Each of two hollow shafts in a spacecraft actuator ends in a 5 x 0.5 mm thread and needs its bearings' inner rings drawn together and locked. On one shaft this part bears directly on an inner ring, 6 mm bore and 7.3 outside, next to an outer ring of 8.7 inside that turns at another speed. There it has to be brought in through an 8 x 0.5 internal thread, about 7.46 mm clear, and a plug later closes the space 3.05 mm from the ring's face. On the other shaft it bears on a rotor's web, in a recess 10 mm across. A tool can reach it only along the axis. Launch vibration must not loosen it, and 120 are used a year.

The narrow way in sets the diameter: 7.2 mm passes the 7.46 mm opening, and the flat inside its chamfer still bears on the inner ring out to 7.0 mm, 0.15 short of that ring's edge, without reaching the outer ring. The length is 2.4 mm, of which about three and a half turns engage past the shaft's run-out, and it leaves 0.65 mm to the plug.

There is no room round the nut for a spanner, so two slots in line across the front face, 2 mm wide and 0.6 deep, take a key along the axis. The hollow shaft's end doesn't get in the way of a forked key.

The face toward the bearing has only a 0.1 mm chamfer, because the ring offers little width to press on; the front edge has 0.3. It is turned and tapped from 303 stainless bar and then slotted. Thread adhesive locks it. One size serves both shafts.

The part in build123d (millimetres):

```python
"""Shaft nut."""

from build123d import *

EDGE = 0.3  # chamfer of the front edge; the face toward the bearing has a third of it
NUT_SLOT_W = 2
NUT_SLOT_DEPTH = 0.6
SHAFT_THREAD_D, SHAFT_NUT_D, SHAFT_NUT_T = 5, 7.2, 2.4
SHAFT_NUT = ([(SHAFT_NUT_D, 0, EDGE / 3), (SHAFT_NUT_D, SHAFT_NUT_T, EDGE)], [(SHAFT_THREAD_D, 0), (SHAFT_THREAD_D, SHAFT_NUT_T)])


def chamfered(contour):
    """The outside and the inside of a turned contour as (diameter, z), with their chamfers worked in."""
    outside, inside = contour
    loop = outside + inside[::-1]
    corners = []
    for before, (d, z, *chamfer), after in zip(loop[-1:] + loop, loop, loop[1:] + loop):
        ways = [Vector((other[0] - d) / 2, other[1] - z).normalized() * chamfer[0] for other in (before, after) if chamfer]
        corners.append([(d + 2 * way.X, z + way.Y) for way in ways] or [(d, z)])
    return sum(corners[: len(outside)], []), sum(corners[len(outside) :], [])[::-1]


def half_section(contour):
    outside, inside = chamfered(contour)
    with BuildSketch(Plane.XZ) as section:
        Polygon(*[(d / 2, z) for d, z in outside + inside[::-1]], align=None)
    return section.sketch


contour = SHAFT_NUT
slots = 2

diameter, thickness = contour[0][-1][:2]
with BuildPart() as part:
    revolve(half_section(contour), Axis.Z)
    with BuildSketch(Plane.XY.offset(thickness)):
        with PolarLocations(diameter / 2, slots):
            Rectangle(diameter, NUT_SLOT_W)
    extrude(amount=-NUT_SLOT_DEPTH, mode=Mode.SUBTRACT)

result = part.part
```
